The moving jaw of a crimping tool is made of two steel plates, each 2.5 mm thick, which lie face to face behind the die. They have to stay tight together there, because they bend apart further forward and the crimping load tries to spread them. Each plate has 4 mm holes at (0, −22) and (17, −15.5), in millimetres from the jaw pivot. The plates are already hardened and blackened when they are joined, and the joint is never opened again. With two in each tool, 100,000 are needed a year.

The joint is permanent and must close on hardened plates without harming them, so a soft rivet is the simplest answer. It is cold headed from C10C wire and blackened; the tail is upset at assembly.

The shank is 3.9 mm, which drops into the 4 mm holes and swells as it is set. It spans the 5 mm of both plates. The heads are domes 5.5 mm across and 0.9 mm high. That gives a 0.75 mm rim round the hole to hold the plates together, while the low, smooth shape doesn't catch on a hand or a pouch.

CAD program (CadQuery, mm):

```python
"""Jaw rivet as set, with its tail upset. It is supplied with one head and a shank about 6.2 mm long: 5 mm for the plates, 1.2 mm to fill the holes and form the second head."""

import math

import cadquery as cq

T = 2.5
PLAY = 0.1
RIVET_HOLE = 4
RIVET_HEAD = (5.5, 0.9)


def dome(head, z):
    d, h = head
    r = (d**2 / 4 + h**2) / (2 * h)
    a = math.asin(d / 2 / r) / 2
    return (
        cq.Workplane("XZ")
        .moveTo(0, z + h)
        .lineTo(0, z)
        .lineTo(d / 2, z)
        .threePointArc((r * math.sin(a), z + h - r + r * math.cos(a)), (0, z + h))
        .close()
        .revolve(360, (0, 0, 0), (0, 1, 0))
    )


cap = dome(RIVET_HEAD, T)
rivet = (
    cq.Workplane("XY")
    .circle((RIVET_HOLE - PLAY) / 2)
    .extrude(T, both=True)
    .union(cap)
    .union(cap.mirror("XY"))
)

result = rivet
```
